Behind a tiller's rotor hangs a hinged board of 3 mm sheet that levels the soil. I need its right-hand end piece (seen from the tractor), which carries the board on a 16 mm hinge rod and stops soil spilling round the edge.

Measure down the board from the rod's axis. The board's inner face lies 50 mm off that axis. Above a 28-degree bend at 67 mm it slants in to the hinge, 12.5 mm off the axis; below, its edge runs straight to about 130, then splays outward by 11 degrees. At 342 the board bends 25 degrees away from the rotor, at about 405 a 20 mm lip bends back by 40, and it ends at about 427. Beside the hinge, the frame's fixed plate is 11 mm outside the board's edge. An M12 nut stands 17 mm inward from that plate, 34 mm above the rod, and the board lifts past it by up to 65 degrees. Expect about 0.5 kN at the hinge, and stones against the lower end. 400 a year.

The cheek has to be stiff where the thin board is weakest, along its edge, so I take 8 mm S235 plate and weld it to the board. It leaves 3 mm to the frame's plate, and the arm's upper edge passes the nut by about 1 mm at full lift.

From a 17 mm hole for the rod, an arm follows the board's slanting top and becomes a strip 43 mm deep. The strip stands 4 mm proud of the board's outer face, which gives the weld a corner to lie in, and reaches 36 mm inward to hold the soil. At 130 mm it is bent 11 degrees to follow the splay. Lower down its outline turns with the board's tail and runs just past the lip, so that stones meet plate and not the sheet's edge.

It is laser-cut and needs only that one bend. The corners are rounded. At the hinge, 0.5 kN on 16 × 8 mm is just 4 MPa.

CAD program (CadQuery, mm):

```python
"""Right cheek, with the board laid level: Y runs down the board from the rod's axis, Z away from the rotor, and X outward from the board's edge."""

from math import cos, radians, sin
import cadquery as cq

BEND_R = {1.5: 3, 3: 4, 4: 5, 6: 8, 8: 10}  # inside radius for each thickness
KNUCKLE_D = 25
KNUCKLE_BORE = 17
BOARD_OUT = 50
BOARD_KNEE = 28
CHEEK_T, FLARE_AT, FLARE = 8, 130, 11


def outline(points):
    """A polygon with round corners; a point's third number is its own radius."""
    s = cq.Sketch().polygon([p[:2] for p in points] + [points[0][:2]])
    for x, y, *own in points:
        if own:
            s = s.reset().vertices(cq.selectors.NearestToPointSelector((x, y, 0))).fillet(own[0])
    return s.reset()


KNEE_Y = (BOARD_OUT * cos(radians(BOARD_KNEE)) - KNUCKLE_D / 2) / sin(radians(BOARD_KNEE))

high, low = BOARD_OUT + 7, 14
cheek = (
    cq.Workplane("YZ")
    .placeSketch(
        outline([(FLARE_AT, low), (FLARE_AT, high), (KNEE_Y - 2, high, 30), (-26, 8, 16), (-10, -26, 16), (KNEE_Y + 6, low, 30)])
        .circle(KNUCKLE_BORE / 2, mode="s")
    )
    .extrude(CHEEK_T)
)

# The bend turns about an upright axis on the +X side of the cheek
bend_x = CHEEK_T + BEND_R[CHEEK_T]
bend = (
    cq.Workplane("XZ", origin=(0, FLARE_AT, 0))
    .moveTo(0, low)
    .rect(CHEEK_T, high - low, centered=False)
    .revolve(FLARE, (bend_x, 0, 0), (bend_x, -1, 0))
)

a = radians(FLARE)
flare_plane = cq.Plane(
    origin=(bend_x * (1 - cos(a)), FLARE_AT + bend_x * sin(a), (high + low) / 2),
    xDir=(0, 0, -1),
    normal=(cos(a), -sin(a), 0),
)
h = (high - low) / 2
flare = (
    cq.Workplane(flare_plane)
    .placeSketch(outline([(h, 0), (h, 220, 30), (h - 43, 313, 15), (-h - 39, 296, 15), (-h, 210, 30), (-h, 0)]))
    .extrude(CHEEK_T)
)

result = cheek.union(bend).union(flare)
```
